Two of these go into each propeller, 600 a year. A folding blade swings on it, between straight out and 90° back, a few times in every flight.

The pin passes through a fork that is 12 mm wide over its two cheeks. Each cheek is 1.9 mm thick, and the blade's root, 8 mm wide, fills the 8.2 mm between them. All holes are 3.1 mm. At full speed the blade pulls outward with 200 N. Round the pin's axis, the spinner leaves a circle of 8.5 mm free at both outer faces of the fork.

It must not work loose in flight, yet a crew has to be able to change a broken blade in the field. The propeller gets wet and dusty, and nobody will oil it.

The blade's 200 N bends the pin between the cheeks. With the load spread over the root, the moment is 100 N × 3.05 mm = 305 N mm; on a 3 mm pin that makes 115 MPa. Shear is only 14 MPa. Stainless steel 303 bears this with about twofold margin, doesn't rust, and turns cleanly.

One end has a head 5 mm across and 0.8 mm thick. The other has a groove for a standard retaining ring, which comes off with a small tool when a blade is changed. Head and ring both fit the 8.5 mm circle.

The groove starts 12.05 mm from the head, so the 12 mm fork has 0.05 mm of play plus the ring's own. It is 0.7 mm wide and 2.3 mm across at its floor, and lies outside the cheeks, so it doesn't weaken the loaded length. A 1.05 mm land behind it backs the ring.

Head, shank, groove and a 0.2 mm chamfer are all turned in one chucking.

The model, in CadQuery:

```python
"""Pivot pin."""

import cadquery as cq

PIVOT_D = 3
PIN_HEAD_D, PIN_HEAD, PIN_LONG, PIN_GROOVE_D, PIN_GROOVE_WIDE = 5, 0.8, 13.8, 2.3, 0.7  # groove for a DIN 6799 ring
YOKE_WIDE = 12
PIN_GROOVE_AT = YOKE_WIDE + 0.05

head = cq.Workplane("XY").circle(PIN_HEAD_D / 2).extrude(-PIN_HEAD)
groove = (
    cq.Workplane("XY")
    .workplane(offset=PIN_GROOVE_AT)
    .circle(PIVOT_D)
    .circle(PIN_GROOVE_D / 2)
    .extrude(PIN_GROOVE_WIDE)
)

pin = (
    cq.Workplane("XY")
    .circle(PIVOT_D / 2)
    .extrude(PIN_LONG)
    .faces(">Z")
    .edges()
    .chamfer(0.2)
    .union(head)
    .cut(groove)
)

result = pin
```
